At a robot arm's shoulder two cheek plates swing on one shaft. This piece joins them and carries the upper arm's tube. Datum: shoulder axis midway between the cheeks; x along the axis, z along the arm, mm.

- Cheeks: x 32 to 43 on each side, flat tops at z 50 from y −10 to 42, with M5 threads at x ±37.5, y −1 and 33.
- Tube: 42 outside, 38 inside, axis at y 16, foot at z 52. Cross holes for M3 screws at 14 and 24 from its foot, on the −y side.
- The elbow's motor, with a 37.5 flange, is drawn out through the tube's foot for service; a rubber plug then closes the way.
- A shoulder drum of 45 radius turns beneath.
- Moment 131 Nm at stall.
- Two spare M3 threads on the front edge, for accessories.
- 30 a year.

The whole arm hangs on this piece, so tube socket and cheek faces should be one block. I mill it from 7075.

A plate 9 mm thick spans the cheeks, 86 × 52 mm. Four M5 screws go down into the cheeks, 34 mm apart in the bending direction. At 131 Nm each pair pulls 131 / 0.034 = 3.9 kN, or about 1.9 kN a screw.

The socket is a 50 mm neck, 30 mm deep. The tube's pressure in it peaks at 6 × 131,000 / (42 × 30²) = 21 MPa, low enough for a bonded joint. The bore is 42.1 mm to leave room for adhesive, and two M3 screws secure it.

Below the tube a 2 mm lip stops its foot. The opening in the lip is 38 mm, like the tube's bore, so the motor's flange passes. A smaller hole would lock the motor in.

The model, in build123d:

```python
"""Yoke bridge."""

from math import ceil
from typing import NamedTuple
from build123d import *

BOND = 0.1
PITCH = {2: 0.4, 2.5: 0.45, 3: 0.5, 4: 0.7, 5: 0.8, 6: 1, 8: 1.25}
CLEARANCE = {2: 2.4, 2.5: 2.9, 2.9: 3.4, 3: 3.4, 4: 4.5, 5: 5.5, 6: 6.6, 8: 9}
BUTTON = "ISO7380"
SUNK = "ISO10642"
CAP_HEAD = {2: 3.8, 2.5: 4.5, 3: 5.5, 4: 7, 5: 8.5, 6: 10}
MOTOR_FACE = 42
SERVICE_HOLE = 38
CHEEK_IN = 32
CHEEK_OUT = 43
BRIDGE_UNDER, BRIDGE_TOP, BRIDGE_HALF, YOKE_NECK = 50, 59, 26, 82
TUBE_D = 42
NECK_D = 50
SOCKET = 30
TUBE_OFFSET = 16
UPPER_ARM = 288


def facing(point, way):
    return Location(Plane(point, z_dir=way))


def up(z):
    return Pos(0, 0, z)


def spin(angle):
    return Rot(0, 0, angle)


X, Y, Z = Vector(1, 0, 0), Vector(0, 1, 0), Vector(0, 0, 1)
HERE = Location()
QUARTERS = [(1, 1), (-1, 1), (-1, -1), (1, -1)]
UPPER_TUBE = Pos(0, TUBE_OFFSET, YOKE_NECK - SOCKET)
UPPER_TUBE_LENGTH = UPPER_ARM - MOTOR_FACE - YOKE_NECK + SOCKET


class Screws(NamedTuple):
    """A set of like screws. Each seat is under a head, with z out of the work; the thread begins grip below it."""
    standard: str
    d: float
    length: float
    grip: float
    seats: list

    def at(self, *places):
        return self._replace(seats=[place * seat for place in places for seat in self.seats])


def radial(z, angles, diameter=NECK_D):
    return [spin(angle) * facing((diameter / 2, 0, z), X) for angle in angles]


YOKE_SCREWS = Screws(BUTTON, 5, 20, BRIDGE_TOP - BRIDGE_UNDER, [Pos(a * (CHEEK_IN + CHEEK_OUT) / 2, TUBE_OFFSET + b * 17, BRIDGE_TOP) for a, b in QUARTERS])
YOKE_PLUGS = Screws(BUTTON, 3, 6, 0, [facing((side * 30, TUBE_OFFSET - BRIDGE_HALF, BRIDGE_UNDER + 3.5), -Y) for side in (-1, 1)])
TUBE_PINS = Screws(BUTTON, 3, 6, 0, radial(0, (30, 150, 270)))
UPPER_PINS = TUBE_PINS._replace(seats=radial(14, [270]) + radial(24, [270]) + radial(UPPER_TUBE_LENGTH - 20, (45, 135, 225, 315)))


def outline(points):
    """A closed outline through (x, y) or (x, y, corner radius)."""
    with BuildSketch() as sketch:
        Polygon(*[point[:2] for point in points], align=None)
        for x, y, radius in (point for point in points if len(point) == 3 and point[2]):
            fillet(sketch.vertices().sort_by_distance((x, y, 0))[0], radius)
    return sketch.sketch


def span(x0, x1, y0, y1, radius=0):
    return outline([(x0, y0, radius), (x1, y0, radius), (x1, y1, radius), (x0, y1, radius)])


def oblong(width, height, radius=0):
    return span(-width / 2, width / 2, -height / 2, height / 2, radius)


def pad(sketch, z0, z1, *places, mode=Mode.ADD):
    """Extrudes a sketch from z0 to z1, at each of the places."""
    prism = extrude(up(z0) * sketch, z1 - z0, dir=Z, mode=Mode.PRIVATE)
    with Locations(*places or [HERE]):
        add(prism, mode=mode)


def boss(diameter, z0, z1, *places, mode=Mode.ADD):
    with Locations(*[place * up((z0 + z1) / 2) for place in places or [HERE]]):
        Cylinder(diameter / 2, z1 - z0, mode=mode)


def bore(diameter, z0, z1, *places):
    boss(diameter, z0, z1, *places, mode=Mode.SUBTRACT)


def turned(profile, *places, mode=Mode.ADD):
    """Revolves a closed profile of (diameter, z) or (diameter, z, chamfer)."""
    corners, points = [Vector(p[0] / 2, p[1]) for p in profile], []
    for k, (corner, given) in enumerate(zip(corners, profile)):
        neighbours = (corners[k - 1], corners[(k + 1) % len(corners)])
        points += [corner + (n - corner).normalized() * given[2] for n in neighbours] if len(given) == 3 else [corner]
    solid = revolve(Plane.XZ * outline([(p.X, p.Y) for p in points]), Axis.Z, mode=Mode.PRIVATE)
    with Locations(*places or [HERE]):
        add(solid, mode=mode)


def seat(diameter, mouth, floor, *places):
    """A bore with a lead-in at its mouth."""
    lead = 0.5 if floor > mouth else -0.5
    turned([(0, mouth), (diameter + 1, mouth), (diameter, mouth + lead), (diameter, floor), (0, floor)], *places, mode=Mode.SUBTRACT)


def clear(screws, sunk=0, past=0):
    """Clearance holes, with their countersinks, or with counterbores sunk deep."""
    bore(CLEARANCE[screws.d], -screws.grip - past, 0, *screws.seats)
    if screws.standard == SUNK:
        turned([(0, 0), (2.24 * screws.d, 0), (screws.d, -0.62 * screws.d), (0, -0.62 * screws.d)], *screws.seats, mode=Mode.SUBTRACT)
    if sunk:
        bore(ceil(2 * CAP_HEAD[screws.d] + 1) / 2, 0, sunk, *screws.seats)


def thread_end(screws):
    return screws.length + ceil(3 * PITCH[screws.d] + 0.1) / 2


def tap(screws, through=0):
    """Tapped holes: blind, with the tap drill running on, or through so much metal."""
    end = screws.grip + through if through else thread_end(screws)
    bore(screws.d, -end, -screws.grip, *screws.seats)
    if not through:
        bore(screws.d - PITCH[screws.d], -end - 2 * PITCH[screws.d], -end, *screws.seats)


with BuildPart() as part:
    pad(oblong(2 * CHEEK_OUT, 2 * BRIDGE_HALF, 2), BRIDGE_UNDER, BRIDGE_TOP, Pos(0, TUBE_OFFSET))
    boss(NECK_D, 0, SOCKET, UPPER_TUBE)
    seat(TUBE_D + BOND, SOCKET, 0, UPPER_TUBE)
    bore(SERVICE_HOLE, -SOCKET, 0, UPPER_TUBE)  # with the bridge off the cheeks, the elbow's motor is unplugged and drawn out here
    clear(YOKE_SCREWS)
    tap(YOKE_PLUGS)
    tap(UPPER_PINS.at(UPPER_TUBE), 5)

result = part.part
```
